Inside a small air piston a brittle bonded magnet must stay in place without being squeezed. This part does that; 5,000 are needed a year.

All heights are in mm from the floor of the piston's pocket.

- Pocket: 12.1 diameter, 4.5 deep, with an M5 hole in the middle of its floor, countersunk to 5.5.
- Magnet: ring 12x8x3, lying on the floor.
- Piston rod: its 7.96 shoulder comes down at 4.5. Below the shoulder a 5.96 pilot reaches to 1.5, and an M5 thread continues into the floor.
- The thread is tightened to 1.5 N m, about 1,500 N. End stops add up to 700 N.
- The part must centre the rod on the piston and leave the magnetic field free to reach a switch outside.

The clamp force has to go round the magnet, so the part is a hat: a hub that stands on the pocket floor and a brim that covers the magnet.

The hub is 7.9 mm across and 4.5 mm high, inside the magnet's 8 mm bore. The brim is 1.3 mm thick, which leaves 3.2 mm for a 3 mm magnet. The magnet is shut in but carries nothing.

With its edge chamfered, the hub's foot has π/4 × (7.3² − 6²) = 13.6 mm². At 2,200 N that is 162 MPa, which 6061-T6 stands, and aluminium lets the field through.

The 12.05 mm brim fits the pocket and the 6 mm reamed bore fits the rod's pilot, so together they centre the rod. Brim, hub and bore are turned and reamed in one chucking to keep them concentric.

The model, in build123d:

```python
"""Magnet retainer. The rod's shoulder clamps it on the floor of the piston's pocket; the magnet lies free of that force."""

from build123d import *

EDGE = 0.3
POCKET_D, POCKET_DEPTH = 12.1, 4.5
MAGNET_BORE = 8
RETAINER_D, RETAINER_T, RETAINER_HUB, RETAINER_BORE = POCKET_D - 0.05, 1.3, MAGNET_BORE - 0.1, 6


def half_section(*corners):
    """A half section about Z, from corners (diameter, z)."""
    with BuildSketch(Plane.XZ) as section:
        Polygon(*[(d / 2, z) for d, z in corners], align=None)
    return section.sketch


under = POCKET_DEPTH - RETAINER_T
with BuildPart() as retainer:
    revolve(half_section((RETAINER_BORE, 0), (RETAINER_HUB - 2 * EDGE, 0), (RETAINER_HUB, EDGE), (RETAINER_HUB, under), (RETAINER_D - 2 * EDGE, under),
                         (RETAINER_D, under + EDGE), (RETAINER_D, POCKET_DEPTH), (RETAINER_BORE, POCKET_DEPTH)), Axis.Z)
    chamfer(retainer.edges().group_by(Axis.Z)[-1].sort_by(SortBy.RADIUS)[0], EDGE)

result = retainer.part
```
